On a press station a sliding head is set to one of four places and locked by a hand-dropped pin of 27.94 mm diameter. Design the piece on the table that receives the pin, at x = -100, 150, 220 and 250 mm from the table's middle, all on one line. The pin's end stops 10 mm above the table, hangs 34.5 mm above it while the head slides, and has a 3 mm chamfer; a groove 5.5 mm wide begins 8.5 mm above that end. The pin may push sideways with 2 kN if someone cranks against it. At the last three places a 12 mm sensor rises 7.5 mm out of the table to see the pin. The head's foot passes over with its underside 40 mm above the table, and a guide block runs 40 mm behind the pin line. The place must stay true after removal. 12 a year.

One bar with all four holes keeps their spacing in a single milling set-up, which separate blocks would leave to the fitter. It is C45, 455 x 60 x 30 mm. The width leaves 10 mm to the guide block, and the height 10 mm under the foot and 4.5 mm under the lifted pin.

The holes are 28 mm and go right through, so that the sensors can look up at the pin. The pin stands 20 mm deep in the bar, about 11 mm of it at full diameter; 2 kN there is 6.5 MPa.

The places at 220 and 250 mm are only 30 mm apart, which leaves a 2 mm web between their holes, and 1 mm at the chamfered rims. It thickens quickly to both sides, but it is the weak point and I accept it.

Three sunk M8 screws hold the bar down. Two blind 8 mm dowel holes underneath, drilled from one jig with the table's, bring it back to its place.

The model, in CadQuery:

```python
"""Index plate. x counts from the table's middle and y from the pin line; z = 0 is the bar's top, 30 above the table."""

import cadquery as cq

DOWEL_SLIP = 8.03  # for ISO 2338 m6 pins of 8
LUG_X = 250
CARRIAGE_X = -100
INDEX_FROM = -150
INDEX_TO = 305
INDEX_W = 60
INDEX_T = 30
INDEX_D, INDEX_STATIONS, INDEX_SCREWS, INDEX_SINK = 28, [CARRIAGE_X, 150, 220, LUG_X], [-131, 32, 281], 17
SHORT_DOWEL = (20, 9)
INDEX_DOWELS = [-40, 90]
CLEAR = {3: 3.4, 4: 4.5, 5: 5.5, 6: 6.6, 8: 9, 10: 11, 12: 13.5}
COUNTERBORE = {4: 8, 5: 10, 6: 11, 8: 14, 10: 18, 12: 20}
LEAD_IN = 0.5

plate = (
    cq.Workplane("XY", origin=(INDEX_FROM, 0, -INDEX_T))
    .box(INDEX_TO - INDEX_FROM, INDEX_W, INDEX_T, centered=(False, True, False))
    .edges("|Z")
    .chamfer(10)
)

# Fitting bores with a lead-in.
plate = (
    plate.faces(">Z")
    .workplane(origin=(0, 0, 0))
    .pushPoints([(x, 0) for x in INDEX_STATIONS])
    .cskHole(INDEX_D, INDEX_D + 2 * LEAD_IN, 90)
)

plate = (
    plate.faces(">Z")
    .workplane(origin=(0, 0, 0))
    .pushPoints([(x, 0) for x in INDEX_SCREWS])
    .cboreHole(CLEAR[8], COUNTERBORE[8], INDEX_SINK)
)

# Blind reamed holes, 2 deeper than the dowel stands in them.
plate = (
    plate.faces("<Z")
    .workplane(origin=(0, 0, 0))
    .pushPoints([(x, 0) for x in INDEX_DOWELS])
    .cskHole(DOWEL_SLIP, DOWEL_SLIP + 2 * LEAD_IN, 90, depth=SHORT_DOWEL[1] + 2)
)

result = plate
```
